- This nut carries a pipette's M4 × 0.5 setting spindle. It slides with the plunger but must not turn.
- Datum: the stop face above it, which ends the upward stroke. Travel is 13 mm downward.
- Guide: a channel with an 8.4 mm radius roof and straight sides, open at the back. Its sides and the stop face have 0.01 mm a mm of draft, widening toward the back; the datum is taken on the axis.
- Through the stop wall, 2 mm thick, runs a 6.1 mm hole. A cup above has the same bore from 4.5 to 6 mm.
- Below, the nut plunges into a rotating hexagon socket, 6.7 mm across flats, starting 15.5 mm under the datum.
- Setting limits: the spindle head's top is at −15 at the largest volume, and the knob's foot at +7 at the smallest. Each must be blocked 0.5 mm further on.
- Loads: 4 to 7 N of spring force, 40 N mm of torque.
- 100,000 a year, indoor use.

The two setting limits fix the ends at −14.5 and +6.5 mm, so the nut is 21 mm long and is its own pair of stops.

A 2 mm flange follows the channel's outline with 0.15 mm play a side. It meets the stop face and takes the torque: 40 N mm at about 7 mm is only 6 N.

The upper neck, 5.9 mm falling to 5.8 mm, runs through the 6.1 mm hole. It leaves that hole on a long stroke, so its last 0.8 mm tapers to 5 mm to find the way back. The lower neck starts at 6.1 mm and clears the hexagon.

Acetal slides well on steel and on the handle, and the body is injection moulded. A 0.5 mm pitch is very fine to mould, so the thread is tapped afterwards. Only the top 9 mm is threaded, which gives 18 turns of guidance. The bore below is relieved.

The model, in CadQuery:

```python
"""Adjustment nut.

X runs up the axis from the nut's lower end, so the stop face, the brief's datum, is at x = 14.5. The open back is at -Z.
Constants that end in _X count from the pipette's lower end, where the stop face is at 184. The bay is the guide channel."""

import math

import cadquery as cq

DRAFT = 0.01  # mm a mm
RUN = 0.15
SPINDLE_D = 4
LEAD = 0.5
TURNS = 18
SETTING = TURNS * LEAD
OVERRUN = 0.5
BAY_R = 8.4
STOPPER_X = 184
HEX_X = 166
HEX_HEIGHT = 3
KNOB_X = 200
NUT_X = HEX_X + HEX_HEIGHT + OVERRUN
NUT_LENGTH, NUT_FLANGE, NUT_THREAD = KNOB_X - SETTING - OVERRUN - NUT_X, 2, 9
LEAD_IN = 0.4


def turned(*corners):
    """Revolves an outline of (x, radius) about X."""
    return cq.Workplane("XY").polyline(corners).close().revolve(360, (0, 0, 0), (1, 0, 0))


def bay(x0, x1, r, bottom):
    """A length of the bay, with drafted ends."""
    side = r - DRAFT * bottom
    chord = math.sqrt(r**2 - bottom**2)
    # The bay's section: a round roof on drafted sides.
    room = (
        cq.Workplane("YZ")
        .workplane(offset=x0 - 1)
        .moveTo(-r, 0)
        .threePointArc((0, r), (r, 0))
        .lineTo(side, bottom)
        .lineTo(chord, bottom)
        .threePointArc((0, -r), (-chord, bottom))
        .lineTo(-side, bottom)
        .close()
        .extrude(x1 - x0 + 2)
    )
    inset = DRAFT * 10
    ends = (
        cq.Workplane("XZ")
        .polyline([(x0 - inset, -10), (x1 + inset, -10), (x1 - inset, 10), (x0 + inset, 10)])
        .close()
        .extrude(12, both=True)
    )
    return room.intersect(ends)


top, r = STOPPER_X - NUT_X, SPINDLE_D / 2
nut = (
    bay(top - NUT_FLANGE, top, BAY_R - RUN, -7)
    .union(turned((0, 0), (0, 3.05), (top - 1, 3.19), (top - 1, 2.94), (NUT_LENGTH - 2 * LEAD_IN, 2.88), (NUT_LENGTH, 2.52), (NUT_LENGTH, 0)))
    .cut(turned((0, 0), (0, r + 0.2), (NUT_LENGTH - NUT_THREAD, r + 0.07), (NUT_LENGTH - NUT_THREAD, r), (NUT_LENGTH, r), (NUT_LENGTH, 0)))
)

result = nut
```
